This part joins a glass lifter's square frame to the spindle that it turns on, and gives a sprung plunger its locking positions. All sizes are from the spindle's axis.

- Frame: a square opening of 234.75 mm, in steel tube.
- Spindle: an 88 mm flange on the glass side, a 49.95 mm spigot, and six 9 mm screw holes on a 70 mm circle, for M8 × 20 screws through its 11 mm thickness.
- Plunger: a 17.88 mm nose, 83 mm out, on the side away from the glass. It reaches 9.1 mm past this part's face and locks every 45 degrees.
- Loads: 0.6 kN m of bending with the pane upright, 6.3 kN toward the flange with it flat, up to 46 mm off the axis, and 3.5 kN sideways at the plunger.
- 200 a year; dry indoor air.

One flat plate can close the frame, carry the spindle and hold the lock holes. I use 9.53 mm S355, laser-cut to 234.35 mm square. That leaves 0.2 mm a side for fitting before it is welded in.

The six M8 holes are tapped in the plate, which gives the screws 9 mm of thread. Upright, the most loaded screw takes 2 × 600 / (6 × 0.035) = 5.7 kN, or 156 MPa. Bending at the screw circle is estimated at about 140 MPa, to be proved by a load test. With the pane flat, the plate rests on the flange, and the screws carry little.

Eight 18.5 mm holes leave the nose 0.6 mm of play, so it drops in by hand. A 0.5 mm countersink on the plunger's side leads it in. The nose stays within the thickness. The 50 mm pilot and the lock holes are bored in one set-up, with the plate held down by its tapped holes. The circle then runs true to the spindle.

The part in FreeCAD (millimetres):

```python
"""Index plate."""

import math

import FreeCAD as App
import Part
from FreeCAD import Vector

TUBE = 47.625
RING = 165  # half the ring's width
PLATE = 9.53
PLATE_SIDE = 2 * (RING - TUBE) - 0.4
INDEX_RADIUS, INDEX_COUNT, LOCK_HOLE = 83, 8, 18.5
LEAD_IN = 0.5
PILOT = 50
FLANGE_CIRCLE = 35
FLANGE_SCREWS = 6


def rod(d, z0, z1, at=Vector(0, 0, 0)):
    return Part.makeCylinder(d / 2, z1 - z0, at + Vector(0, 0, z0))


def block(length, width, z0, z1, corner=0):
    box = Part.makeBox(length, width, z1 - z0, Vector(-length / 2, -width / 2, z0))
    if corner:
        upright = [e for e in box.Edges if e.BoundBox.ZLength > (z1 - z0) / 2]
        box = box.makeFillet(corner, upright)
    return box


def polar(radius, count, start=0):
    angles = [math.radians(start + i * 360 / count) for i in range(count)]
    return [Vector(radius * math.cos(a), radius * math.sin(a), 0) for a in angles]


plate = block(PLATE_SIDE, PLATE_SIDE, 0, PLATE, 3)
holes = [rod(PILOT, 0, PLATE)]
for p in polar(INDEX_RADIUS, INDEX_COUNT):
    holes.append(rod(LOCK_HOLE, 0, PLATE - LEAD_IN, p))
    holes.append(Part.makeCone(LOCK_HOLE / 2, LOCK_HOLE / 2 + LEAD_IN, LEAD_IN,
                               p + Vector(0, 0, PLATE - LEAD_IN)))
for p in polar(FLANGE_CIRCLE, FLANGE_SCREWS, 30):
    holes.append(rod(8, 0, PLATE, p))  # M8

result = plate.cut(holes).removeSplitter()
Part.show(result)
```
